At a robot's elbow, a turning link faces a fixed housing across a 2 mm gap. Dust and splashes must stay out of it, to IP54.

- Fixed side: a flat ring face, 135.5 mm inside and 144 mm outside.
- Turning side: a flat rim from about 131 mm out to 144 mm, its outer part rubber.
- A spigot of 129.9 mm, which turns with the link, stands in the middle. It reaches 1 mm into the gap from the turning side, and so ends 1 mm short of the fixed face.
- Travel is 165° each way, at up to 150°/s.
- The seal may not add noticeable drag, since the drive senses collisions from its motor current.
- The faces may be painted and are not ground.
- The gap is closed once, when the joint is assembled.
- Yearly need: 500.

Low drag and unground faces argue against a rubber lip, which wants a smooth track and grips it. Felt follows a rough face and rubs lightly. At the rim it slides at only about 0.19 m/s.

The ring is 2.4 mm thick and the gap is 2 mm, so it is squeezed by 0.4 mm, a sixth of its thickness. That takes up small errors in the gap and keeps both sides touching.

Outside it is 144 mm, flush with the housing, so it covers the whole 4.25 mm width of the fixed face. Inside it is 131 mm, which clears the spigot by 0.55 mm all round and lets the spigot keep it centred. The ring is then 6.5 mm wide, enough to handle without tearing.

It is flat with square edges, so one stroke of a steel-rule die cuts it from sheet. Whether felt alone reaches IP54 here has to be tested.

CAD program (CadQuery, mm):

```python
"""Elbow gap seal."""

import cadquery as cq

FELT = 2.4


class Socket:
    """A link's mouth: the next spigot goes in, clocked by a pin, and is held by radial countersunk screws under a band."""

    def __init__(self, od, bore):
        self.od = od
        self.bore = bore


ELBOW_SOCKET = Socket(od=143, bore=130)
BAND_PROUD = 0.5
socket = ELBOW_SOCKET

seal = (
    cq.Workplane("XY")
    .circle(socket.od / 2 + BAND_PROUD)
    .circle(socket.bore / 2 + 0.5)
    .extrude(FELT)
)

result = seal
```
